The speed controller of a drone's motor, 68 × 42 mm, gives off some 20 W in hover and is bonded to the lid that closes its housing from below, in the rotor's downwash. Seen from the rotor's axis, x outward along the arm, the housing is 74 mm wide, ends at x = 52 and has a back wall from x = −46 inward; its M3 threads are at x = −38, y = ±30 and x = 28, y = ±29, and the controller's middle is at x = 9. A spray rod hangs below the lid at x = 12 on a 33 mm flange, 3.5 mm thick, with M3 × 8 screws at y = ±12.8. Spray and condensation must not collect inside, and 1,200 lids are needed a year.

The lid is the controller's heat sink, so it is aluminium with fins in the downwash. I mill it from 5 mm of 6061-T6: the inside stays flat for bonding, and slots 3.2 mm wide and 3 mm deep at 5 mm pitch leave fins 1.8 mm thick on a 2 mm floor.

The slots stop around the rod's flange. That spot keeps its full 5 mm, which gives the flange a flat seat and its M3 × 8 screws 4.5 mm of thread; their tips end 0.5 mm below the controller.

The outline follows the housing and ends 0.2 mm short of its back wall. Four countersunk holes, placed clear of the slots, let the screw heads lie flush. A 3 mm hole at x = −37, behind the controller, lets water out. It is anodised against the spray.

CAD program (CadQuery, mm):

```python
"""Pod cover. Heat sink of the speed controller; its fins end on z = 0."""

import cadquery as cq

CLEAR = {3: 3.4, 4: 4.5, 5: 5.5}
SUNK_HEAD = {3: (6.72, 2), 5: (11.2, 3)}  # ISO 10642: diameter, key
POD_BACK = -56
POD_NOSE = 52
POD_HALF = 37
COVER_T = 5
POD_PLAN = [(POD_BACK, 26, 3), (-42, POD_HALF, 8), (POD_NOSE, POD_HALF, 25)]
SHOULDER_X = -46
DRAIN_AT = (-37, 0)
DRAIN_D = 3
COVER_SCREWS = [(x, side * y) for x, y in ((-38, 30), (28, 29)) for side in (1, -1)]
FIN_XS, FIN_GAP, FIN_H = (*range(-29, 22, 5), 36, 41, 46), 3.2, 3
ROD_X = 12
FLANGE_R = 16.5
FLANGE_SCREW_Y = 12.8
FLANGE_SCREWS = [(ROD_X, s * FLANGE_SCREW_Y) for s in (1, -1)]


def fin_slots():
    """The slots between the fins; they spare the seat of the rod's flange."""
    reach, spared = POD_HALF + FIN_GAP, FLANGE_R + FIN_GAP / 2
    whole = [(x, 0) for x in FIN_XS if abs(x - ROD_X) > spared]
    short = [(x, s * (reach + spared) / 2) for x in FIN_XS if abs(x - ROD_X) <= spared for s in (1, -1)]
    return (
        cq.Workplane("XY")
        .pushPoints(whole)
        .slot2D(2 * reach + FIN_GAP, FIN_GAP, 90)
        .extrude(FIN_H)
        .pushPoints(short)
        .slot2D(reach - spared + FIN_GAP, FIN_GAP, 90)
        .extrude(FIN_H)
    )


# plan of the pod, with its corners rounded
lower = [(x, -y) for x, y, r in POD_PLAN]
upper = [(x, y) for x, y, r in reversed(POD_PLAN)]
cover = cq.Workplane("XY").polyline(lower + upper).close().extrude(COVER_T)
for x, y, r in POD_PLAN:
    corners = cq.selectors.BoxSelector((x - 1, -y - 1, -1), (x + 1, y + 1, COVER_T + 1))
    cover = cover.edges("|Z").edges(corners).fillet(r)

# the cover ends just behind the shoulder
behind = cq.Workplane("XY", origin=(SHOULDER_X + 0.2, 0, 0)).box(
    -20, 2 * POD_HALF, COVER_T, centered=(False, True, False)
) if False else cq.Workplane("XY").box(
    SHOULDER_X + 0.2 - POD_BACK, 2 * POD_HALF, COVER_T, centered=(False, True, False)
).translate((POD_BACK, 0, 0))
cover = cover.cut(behind)

# screws and drain, from the fin side
cover = (
    cover.faces("<Z")
    .workplane(origin=(0, 0, 0))
    .pushPoints(COVER_SCREWS)
    .cskHole(CLEAR[3], SUNK_HEAD[3][0], 90)
    .pushPoints(FLANGE_SCREWS)
    .hole(3)
    .pushPoints([DRAIN_AT])
    .hole(DRAIN_D)
)

result = cover.cut(fin_slots())
```
